- Central body of a small steering servo, between two 28 × 13 mm covers. 300,000 a year; damp air, 50 °C.
- Datum: middle gear axis x = 0, upper seam z = 0. Lower seam z = −13.2.
- Both covers are 26 × 11 mm inside at the seams. This part locates the top one; the bottom one's own lips reach 0.6 mm up into this part.
- Four 1.4 mm screws pass at (±12.3, ±4.8).
- From below, faces at z = −2: motor at x = 6.15, 12 mm across, 10 mm over side flats, with a 4 mm bearing boss; potentiometer at x = −7, 8.5 mm square, 1.2 mm shaft up into the output gear.
- Motor pinion: 2.9 mm across, top z = −0.1.
- Pins: 1.2 mm at x = 0, foot z = −1.6, 27 N; 0.9 mm at x = 6.475, foot z = 0.45.
- First gear: 10.5 mm across, z = −1 to −0.2, on the middle pin. Second gear: underside z = 1.05, on the other pin. Both have 2.9 × 0.4 mm cups underneath.
- Third gear: 10.5 mm across, z = 2.45 to 4.75, on the middle pin.
- Output gear: underside z = 4.95, bore 3.04 × 1.6 mm deep, 59 N sideways.
- Circuit board top: z = −8.8.
- Lead grommet neck, 5 × 2.7 mm, centred on the lower seam at x = −14.

Parts enter from both ends, so this is an open tube with a 1 mm deck at z = −2 to −1, sunk by 0.2 mm under the first gear. Glass-filled nylon is moulded with 1 mm walls, cored from above and below.

The second gear's pin stands above the motor pinion. A bridge with a 0.8 mm roof spans that pinion and carries the pin, and it is cut back to clear the first gear by 0.2 mm. Bosses rise into the gears' cups, so each pin is gripped over nearly 1 mm.

The output gear runs on a hollow 3 mm spigot. Its load acts 6.75 mm above the deck: 59 × 6.75 / 2.84 mm³ is 140 MPa on a bare 3.1 mm post. Gussets to the end and side walls take that bending.

The deck's 4.01 mm bore centres the motor. Narrow crush ribs grip the motor's flats and the potentiometer's square body, so their size can vary. Four ledges locate the board, and a half notch squeezes the grommet.

The part in build123d (millimetres):

```python
"""Middle case."""

from collections import namedtuple
from math import radians, tan
from build123d import *

LENGTH = 28
WIDTH = 13
CORNER_R = 0.5
MIDDLE_H = 13.2
WALL, DRAFT, RIB, ROOT_R, LEAD_IN = 1.0, 0.5, 0.8, 0.3, 0.3
LIP_W, LIP_H, LIP_PLAY, LIP_CHAMFER = 1.3, 0.6, 0.1, 0.15  # lips locate the top cover at the upper seam
TOP_LIP_PLAY = 0.02  # the upper lips line the top cover's bearings up with the deck's
SIDE_LIP_X = 6.5
SIDE_LIP_L = 6
END_LIP_L = 4
FLAT_SEAT_H, SEAT_H, CRUSH, CRUSH_W = 7, 3, 0.05, 0.2  # crush ribs grip motor and potentiometer
POST_T = 1.2
SCREW_X = 12.3
SCREW_Y = 4.8
SCREW_CLEAR = 1.7
SCREW_BOSS_R = 1.65
BOSS_L, BOSS_W = LENGTH - 2 * (SCREW_X - SCREW_BOSS_R), WIDTH - 2 * (SCREW_Y - SCREW_BOSS_R)  # a screw boss is a quarter of this
Teeth = namedtuple("Teeth", "module count shift tip foot")
PINION_0, WHEEL_1 = Teeth(0.3, 7, 0.5, 1.46, 0.97), Teeth(0.3, 34, -0.55, 5.25, 4.82)
PINION_2, WHEEL_3 = Teeth(0.35, 8, 0.15, 1.82, 1.32), Teeth(0.35, 29, -0.15, 5.26, 4.8)
PINION_3, WHEEL_4 = Teeth(0.5, 8, 0.15, 2.6, 1.88), Teeth(0.5, 20, -0.15, 5.26, 4.63)
MOTOR_X = WHEEL_1.module * (PINION_0.count + WHEEL_1.count) / 2  # the middle pin stands at x = 0
OUTER_X = WHEEL_3.module * (PINION_2.count + WHEEL_3.count) / 2  # the second mesh is shifted out to the same centres
OUTPUT_X = -WHEEL_4.module * (PINION_3.count + WHEEL_4.count) / 2
FACE_1 = 0.8
FACE_2 = 1.1
FACE_3 = 2.3
GAP, STACK_GAP, END_PLAY = 0.2, 0.3, 0.05  # the stack gap lies where the end plays of three gears add up
RUN_PLAY = 0.03
SOCKET_PLAY = 0.01
CUP = 0.4
DECK = -1.0
UNDER_DECK = DECK - WALL
LEVEL_1 = DECK  # the deck is sunk by one gap under gear one
BRIDGE_UNDER = LEVEL_1 + FACE_1 + GAP + END_PLAY
BRIDGE_TOP = BRIDGE_UNDER + RIB
LEVEL_2 = BRIDGE_TOP + GAP
LEVEL_3 = LEVEL_2 + FACE_2 + STACK_GAP
LEVEL_4 = LEVEL_3 + FACE_3 + GAP
MIDDLE_PIN_D = 1.2
OUTER_PIN_D = 0.9
PIN_CHAMFER = 0.1
PIN_BOSS_D = 2.6
PIN_FLOOR = 0.4
PIN_LEAD_IN = 0.15
PIN_PRESS = 0.01
MIDDLE_PIN_Z, OUTER_PIN_Z = UNDER_DECK + PIN_FLOOR, BRIDGE_UNDER + PIN_FLOOR
SPIGOT_D = 3
SPIGOT_L = 1.6
PEDESTAL_D, GUSSET_R, GUSSET_TOP_R = 3.1, 5.2, 2.4  # the spigot's pedestal on the deck
KEY_Z = LEVEL_4 + SPIGOT_L
MOTOR_D = 12
MOTOR_FLATS = 10
MOTOR_NOSE_D = 4
MOTOR_RIB_PITCH = 4
POT_W = 8.5
POT_RIB_PITCH = 4
POT_SHAFT_D = 1.2
BOARD_T = 0.8
BOARD_Z = -9.6  # between its ledges and the bottom cover's posts, one bend of the lead above the lower seam
NOTCH_W = 4.8
NOTCH_H = 2.5
NOTCH_R = 0.6
ON_BASE = (Align.CENTER, Align.CENTER, Align.MIN)
CORNERS = [(sx * LENGTH / 2, sy * WIDTH / 2) for sx in (1, -1) for sy in (1, -1)]
SCREWS = [(sx * SCREW_X, sy * SCREW_Y) for sx in (1, -1) for sy in (1, -1)]
LIP_X, LIP_Y = (size / 2 - WALL - LIP_W / 2 + GAP for size in (LENGTH, WIDTH))
LEDGES = [(OUTPUT_X + sx * POT_RIB_PITCH / 2, sy * LIP_Y) for sx in (1, -1) for sy in (1, -1)]


def level(z):
    return Plane.XY.offset(z)


def from_below(x, y, z):
    """Where a hole enters a face that looks down."""
    return Location((x, y, z), (180, 0, 0))


def drafted_block(length, width, radius, root, tip):
    """Has its full size at z = root, and narrows by the draft toward z = tip."""
    with BuildPart() as block:
        with BuildSketch(level(root)):
            if radius:
                RectangleRounded(length, width, radius)
            else:
                Rectangle(length, width)
        extrude(amount=tip - root)
        draft(block.faces().filter_by(Axis.Z, reverse=True), Plane((0, 0, root), z_dir=(0, 0, tip - root)), DRAFT)
    return block.part


def drafted_pin(diameter, root, tip):
    with BuildPart() as pin:
        with BuildSketch(Plane.XZ):
            Polygon((0, root), (diameter / 2, root), (diameter / 2 - abs(tip - root) * tan(radians(DRAFT)), tip), (0, tip), align=None)
        revolve(axis=Axis.Z)
    return pin.part


def room(mouth, floor, wall=WALL):
    """Inside of a shell from its mouth to its floor, round the four screw bosses."""
    boss = drafted_block(BOSS_L, BOSS_W, SCREW_BOSS_R, floor, mouth)
    with BuildPart() as inside:
        add(drafted_block(LENGTH - 2 * wall, WIDTH - 2 * wall, 0, mouth, floor))
        with Locations(*CORNERS):
            add(boss, mode=Mode.SUBTRACT)
        fillet(inside.edges().group_by(Axis.Z)[0 if floor < mouth else -1], ROOT_R)
    return inside.part


def lips(blocks, floor, rim, play=LIP_PLAY):
    """Blocks (x, y, length, width) that stand against a shell's wall and reach past its rim into the next shell."""
    with BuildPart() as lip:
        for x, y, length, width in blocks:
            with Locations((x, y)):
                add(drafted_block(length, width, 0, floor, rim + LIP_H))
        with BuildSketch(level(rim)):
            Rectangle(LENGTH, WIDTH)
            Rectangle(LENGTH - 2 * (WALL + play), WIDTH - 2 * (WALL + play), mode=Mode.SUBTRACT)
            with Locations(*CORNERS):
                Rectangle(BOSS_L + 2 * LIP_PLAY, BOSS_W + 2 * LIP_PLAY)
        extrude(amount=LIP_H, mode=Mode.SUBTRACT)
        chamfer(lip.edges().group_by(Axis.Z)[-1], LIP_CHAMFER)
    return lip.part


def crush_rib(reach, depth, height):
    """Hangs under the deck and grips a face at x = reach with its narrow nose; its lower end is a lead-in."""
    nose = reach - CRUSH
    with BuildPart() as rib:
        with BuildSketch(Plane.XZ):
            Polygon((nose, 0), (nose, LEAD_IN - height), (reach + LEAD_IN, -height - LEAD_IN), (reach + depth, -height - LEAD_IN), (reach + depth, 0), align=None)
        extrude(amount=RIB / 2, both=True)
        with BuildSketch():
            with Locations((nose, RIB / 2), (nose, -RIB / 2)):
                RegularPolygon((RIB - CRUSH_W) / 2, 4)
        extrude(amount=-height - LEAD_IN, mode=Mode.SUBTRACT)
    return rib.part


def lead_notch(seam):
    """Half of it lies in each of the two lower shells"""
    with BuildPart() as notch:
        with BuildSketch(Plane.YZ.offset(-LENGTH / 2)):
            with Locations((0, seam)):
                RectangleRounded(NOTCH_W, NOTCH_H, NOTCH_R)
        extrude(amount=WALL + GAP, both=True)
    return notch.part


def bridge():
    """Roofs the motor pinion and carries the outer pin; open toward gear one"""
    with BuildPart() as arch:
        with Locations((MOTOR_X, 0, DECK)):
            Cylinder(MOTOR_NOSE_D / 2 + WALL, BRIDGE_TOP - DECK, align=ON_BASE)
        with Locations((OUTER_X, 0, BRIDGE_TOP)):
            Cylinder(PIN_BOSS_D / 2, GAP + CUP - END_PLAY, align=ON_BASE)
        Cylinder(WHEEL_1.tip + GAP, MIDDLE_H, mode=Mode.SUBTRACT)
    return arch.part


def pedestal():
    """Carries the output gear on its spigot and end face, so that the potentiometer's shaft only passes through"""
    shoulder = LEVEL_4 - GAP
    with BuildPart() as stand:
        add(drafted_block(WALL, WIDTH, 0, DECK, shoulder))  # gussets to both sides and to the end wall
        with Locations((-GUSSET_R / 2, 0)):
            add(drafted_block(GUSSET_R, WALL, 0, DECK, shoulder))
        with BuildSketch(Plane.XZ):  # they rise from the lips
            Polygon((0, DECK), (GUSSET_R, DECK), (GUSSET_R, LIP_H), (GUSSET_TOP_R, shoulder), (0, shoulder), align=None)
        revolve(axis=Axis.Z, mode=Mode.INTERSECT)
        with BuildSketch(Plane.XZ):
            Polygon((0, DECK), (PEDESTAL_D / 2, DECK), (SPIGOT_D / 2, shoulder), (SPIGOT_D / 2, KEY_Z - RUN_PLAY), (0, KEY_Z - RUN_PLAY), align=None)
        revolve(axis=Axis.Z)
        chamfer(stand.edges().group_by(Axis.Z)[-1], PIN_CHAMFER)
    return stand.part


upper_wall = WALL + round(MIDDLE_H * tan(radians(DRAFT)), 1)
side_lips = [(sx * SIDE_LIP_X, sy * LIP_Y, SIDE_LIP_L, LIP_W) for sx in (1, -1) for sy in (1, -1)]
end_lips = [(sx * LIP_X, 0, LIP_W, END_LIP_L) for sx in (1, -1)]
with BuildPart() as case:
    add(drafted_block(LENGTH, WIDTH, CORNER_R, -MIDDLE_H, 0))
    add(room(-MIDDLE_H, UNDER_DECK), mode=Mode.SUBTRACT)
    add(room(0, DECK, upper_wall), mode=Mode.SUBTRACT)
    add(lips(side_lips + end_lips, DECK, 0, TOP_LIP_PLAY))
    with Locations((0, 0, DECK - GAP)):  # well for gear one, which widens up to the rim, and the boss of the middle pin
        Cone(WHEEL_1.tip + PIN_LEAD_IN, WIDTH / 2 - WALL, GAP - DECK, align=ON_BASE, mode=Mode.SUBTRACT)
        Cylinder(PIN_BOSS_D / 2, GAP + CUP - END_PLAY, align=ON_BASE)
    add(bridge())
    with Locations((OUTPUT_X, 0)):
        add(pedestal())
    add(lead_notch(-MIDDLE_H), mode=Mode.SUBTRACT)
    with Locations(*LEDGES):  # ledges for the board
        add(drafted_block(POST_T, LIP_W, 0, UNDER_DECK, BOARD_Z + BOARD_T))
    side_ribs = [Location((side * MOTOR_RIB_PITCH / 2, 0), turn) for side in (1, -1) for turn in (90, 270)]
    with Locations((MOTOR_X, 0, UNDER_DECK)):
        with Locations(*side_ribs):
            add(crush_rib(MOTOR_FLATS / 2, WALL, FLAT_SEAT_H))
        with PolarLocations(0, 2):
            add(crush_rib(MOTOR_D / 2, WALL + GAP, SEAT_H))
    with Locations((OUTPUT_X, 0, UNDER_DECK)):
        with Locations(*side_ribs):
            add(crush_rib(POT_W / 2, WALL, SEAT_H))
        with PolarLocations(0, 2):
            add(crush_rib(POT_W / 2, 2 * WALL, SEAT_H))
    with Locations(from_below(MOTOR_X, 0, UNDER_DECK)):
        CounterSinkHole((MOTOR_NOSE_D + SOCKET_PLAY) / 2, MOTOR_NOSE_D / 2 + PIN_LEAD_IN, BRIDGE_UNDER - UNDER_DECK, 90)
    with Locations(from_below(OUTPUT_X, 0, UNDER_DECK)):  # the deck guides the potentiometer's shaft more closely than its own bush does
        CounterSinkHole((POT_SHAFT_D + RUN_PLAY) / 2, POT_SHAFT_D / 2 + LEAD_IN, -UNDER_DECK, 90)
    with Locations((OUTPUT_X, 0)):  # above that it stands free
        add(drafted_pin(POT_SHAFT_D + GAP, KEY_Z, 0), mode=Mode.SUBTRACT)
    for x, gear_z, pin_d, pin_z in ((0, LEVEL_1, MIDDLE_PIN_D, MIDDLE_PIN_Z), (OUTER_X, LEVEL_2, OUTER_PIN_D, OUTER_PIN_Z)):  # pin seats
        seat = gear_z + CUP - END_PLAY
        with Locations((x, 0, seat)):
            CounterSinkHole((pin_d - PIN_PRESS) / 2, pin_d / 2 + PIN_CHAMFER, seat - pin_z, 90)
    with Locations(*SCREWS):  # screw holes, cored from both ends
        add([drafted_pin(SCREW_CLEAR, rim, -MIDDLE_H / 2) for rim in (0, -MIDDLE_H)], mode=Mode.SUBTRACT)

result = case.part
```
